A drone's arm folds down for transport. On the ground this catch keeps it raised; it must click shut by itself and open by thumb. Datum: its pivot, x toward the catch, z up.
- Pivot: 5 mm pin across a 12.4 mm slot, floor at z = -9.
- Catch: 6 mm pin at x = 76, z = 0, in a slot of the same width.
- Rest when shut: a rib, top at z = 4, from x = 54 to 68.
- Spring: 6 mm outside, pushes up at x = -11, its top at z = 8.
- A sensor with its face at z = -5, x = 78 to 92, must see metal within 2 mm when shut.
- Pull: 510 N from the arm's weight, which must not open it.
- Rotor blades pass above; stay below z = 60.
- Gloved hands, rain, -30 to +60 °C. 120 a year.

Pivot and catch lie at the same height, so the arm's pull runs straight through the pivot and has no lever to open the hook. The hook's face is square to that pull.

The bar has to pass over the rib, so it lies above the line of pull. It is 7 mm deep and 12 mm wide. With 510 N acting 7.5 mm off its middle, the stress is about 45 MPa, which is low for 7075-T6.

A ramp in front of the hook lifts it over the pin as the arm rises. The hook's foot ends 1 mm above the sensor. A heel behind the pivot meets the slot's floor at 8°, when the hook stands 4 mm clear of the pin. A shallow bore locates the spring, and a raised tail gives a gloved thumb its hold. A hand must lift the arm first: under the 510 N, with friction of 0.2, the hook sticks to its pin with about 100 N, and 79 mm from the pivot that asks over 200 N of a thumb at 37 mm.

Everything but two bores is one flat outline, so it is profiled from plate and then anodised.

The part in build123d (millimetres):

```python
"""Latch. Its pull runs through its pivot, so the arm's weight cannot open it, and holds it fast until a hand lifts the arm.

Drawn in the arm's frame, not from the brief's datum: the pivot is at x = 68, z = 39, and x points away from the catch."""

import math
from build123d import *

RIB_LAND = 30
LATCH_W = 12
LATCH_RANGE = 8
LATCH_Z, LATCH_PIVOT, LATCH_CATCH, LATCH_UNDER, LATCH_TOP = 39, 68, -8, 43, 50
LATCH_EYE = 5.3
CATCH_D = 6
CATCH_PLAY = 0.05
SPRING_X = 79
SPRING_HIGH = 47
SPRING_SEAT = 6.5
DOWN = (Align.CENTER, Align.CENTER, Align.MAX)
Y = Vector(0, 1, 0)
Z = Vector(0, 0, 1)


def sin(degrees):
    return math.sin(math.radians(degrees))


def cos(degrees):
    return math.cos(math.radians(degrees))


def facing(point, way):
    """A place at point whose z axis looks along way."""
    return Plane(origin=point, z_dir=way).location


def bore(places, d, depth):
    """Holes down the z axis of each place."""
    with Locations(*places):
        Cylinder(d / 2, depth, align=DOWN, mode=Mode.SUBTRACT)


def outline(points, plane=Plane.XY, radius=0):
    """A sketch with straight sides through the points."""
    with BuildSketch(plane) as sketch:
        with BuildLine():
            Polyline(*points, close=True)
        make_face()
        if radius:
            fillet(sketch.vertices(), radius)
    return sketch.sketch


hook, heel = LATCH_CATCH - CATCH_D / 2 - CATCH_PLAY, 6
heel_z = LATCH_Z - (LATCH_Z - RIB_LAND - heel * sin(LATCH_RANGE)) / cos(LATCH_RANGE)  # meets the slot's floor when the hook is up
seat = SPRING_HIGH - 2
with BuildPart() as latch:
    with BuildSketch(Plane.XZ) as side:
        add(outline([(-33, LATCH_TOP + 1), (-33, LATCH_TOP - 3), (-27, LATCH_UNDER), (hook - 6, LATCH_Z - 4), (hook, LATCH_Z - 4), (hook, LATCH_UNDER), (LATCH_PIVOT - 10, LATCH_UNDER),
                     (LATCH_PIVOT - 5, heel_z + 1.5), (LATCH_PIVOT + heel, heel_z), (LATCH_PIVOT + heel, seat), (SPRING_X + 6, seat), (SPRING_X + 10, LATCH_TOP + 2), (106, 60), (105, 64),
                     (SPRING_X + 4, LATCH_TOP + 4), (LATCH_PIVOT, LATCH_TOP), (-20, LATCH_TOP)]))
    extrude(amount=LATCH_W / 2, both=True)
    bore([facing((LATCH_PIVOT, LATCH_W / 2, LATCH_Z), Y)], LATCH_EYE, LATCH_W)
    bore([facing((SPRING_X, 0, seat), -Z)], SPRING_SEAT, SPRING_HIGH - seat)

result = latch.part
```
